- Carries the turning half of a drone's motor in two ball bearings.
- Datum: the propeller's seat on the rotor, z up.
- Rotor disc: 19 mm bore from z = -9 to 0. Lift pushes the disc up along the shaft.
- Propeller: 24 mm centring bore from z = 0 to 3.3.
- Bearings 6002 C3, 15 x 32 x 9: upper from z = -27 to -18, lower from -52 to -43, with a loose spacer between their inner rings.
- A retaining disc under the lower inner ring, with an M6 screw up its middle, must clamp rings and spacer together.
- Lift 285 N at up to 3,500 rpm. Drive torque bypasses the shaft.
- Damp air reaches it. 360 a year.

Since torque goes round the shaft, its work is to hold the rotor true and pass 285 N to the bearings. The journal is 15.005 mm, a light press in the inner rings that leaves most of a C3 bearing's clearance. Stainless 420 resists damp and can be hardened. The journal is induction hardened, and the seats are ground in one holding so that they share an axis.

Above the bearings the shaft steps to 19.07 mm, a 0.07 mm press in the disc. The step is the shoulder for the upper inner ring. A head 23.9 mm across and 3 mm high stops the disc from rising, and also centres the propeller with 0.1 mm of play.

The lower end stops at z = -51.6, 0.4 mm short of the bearing's face. The retaining disc therefore bears on the inner ring and not on the shaft. The M6 thread is 14 mm deep and leaves 4.5 mm of metal round it.

The part in build123d (millimetres):

```python
"""Motor shaft, z up. The propeller's seat, the brief's datum, lies at z = 82 here (BELL_TOP)."""

from functools import cache
from build123d import *

LEAD_IN = 0.5
PLAY = 0.1  # of the head in the propeller's bore, on the diameter
PITCH = {3: 0.5, 4: 0.7, 5: 0.8, 6: 1, 8: 1.25}  # ISO 261 coarse
BEARING_BORE = 15
BEARING_W = 9
JOURNAL_D = BEARING_BORE + 0.005  # k5, the bearings' only press fit: it takes 4 of their 11 to 25 microns of clearance
LOW_BEARING_Z = 30
TOP_BEARING_Z = 55
SHAFT_END = LOW_BEARING_Z + 0.4  # short, so that the retainer clamps both inner rings and their spacer
SHAFT_PRESS = 0.07
BELL_TOP = 82
SHAFT_HUB_D, SHAFT_HEAD_D, SHAFT_HEAD_T, SHAFT_THREAD = 19, 24, 3, 14
Z = Vector(0, 0, 1)


def facing(point, way):
    """A place whose z axis points that way."""
    return Location(Plane(point, z_dir=way))


def turned(profile):
    """The solid of revolution of (diameter, z) points about z."""
    with BuildPart() as body:
        with BuildSketch(Plane.XZ):
            Polygon(*[(d / 2, z) for d, z in profile], align=None)
        revolve(axis=Axis.Z)
    return body.part


def tap_drill(m):
    return round(m - PITCH[m] + 0.01, 1)


@cache
def tapped(m, depth):
    """A blind thread down from z = 0, drilled three pitches deeper."""
    core, deep = tap_drill(m), depth + 3 * PITCH[m]
    return turned([(0, 0), (m, 0), (m, -depth), (core, -depth), (core, -deep), (0, -deep - 0.3 * core)])


BEARING_TOP = TOP_BEARING_Z + BEARING_W
SHAFT_TOP = BELL_TOP + SHAFT_HEAD_T
SHAFT_PROFILE = [(BEARING_BORE - 2 * LEAD_IN, SHAFT_END), (JOURNAL_D, SHAFT_END + LEAD_IN), (JOURNAL_D, BEARING_TOP), (SHAFT_HUB_D - 2 * LEAD_IN, BEARING_TOP),
                 (SHAFT_HUB_D + SHAFT_PRESS, BEARING_TOP + LEAD_IN), (SHAFT_HUB_D + SHAFT_PRESS, BELL_TOP), (SHAFT_HEAD_D - PLAY, BELL_TOP),
                 (SHAFT_HEAD_D - PLAY, SHAFT_TOP - LEAD_IN), (SHAFT_HEAD_D - PLAY - 2 * LEAD_IN, SHAFT_TOP)]

with BuildPart() as shaft:
    add(turned([(0, SHAFT_END), *SHAFT_PROFILE, (0, SHAFT_TOP)]))
    with Locations(facing(Z * SHAFT_END, -Z)):
        add(tapped(6, SHAFT_THREAD), mode=Mode.SUBTRACT)

result = shaft.part
```
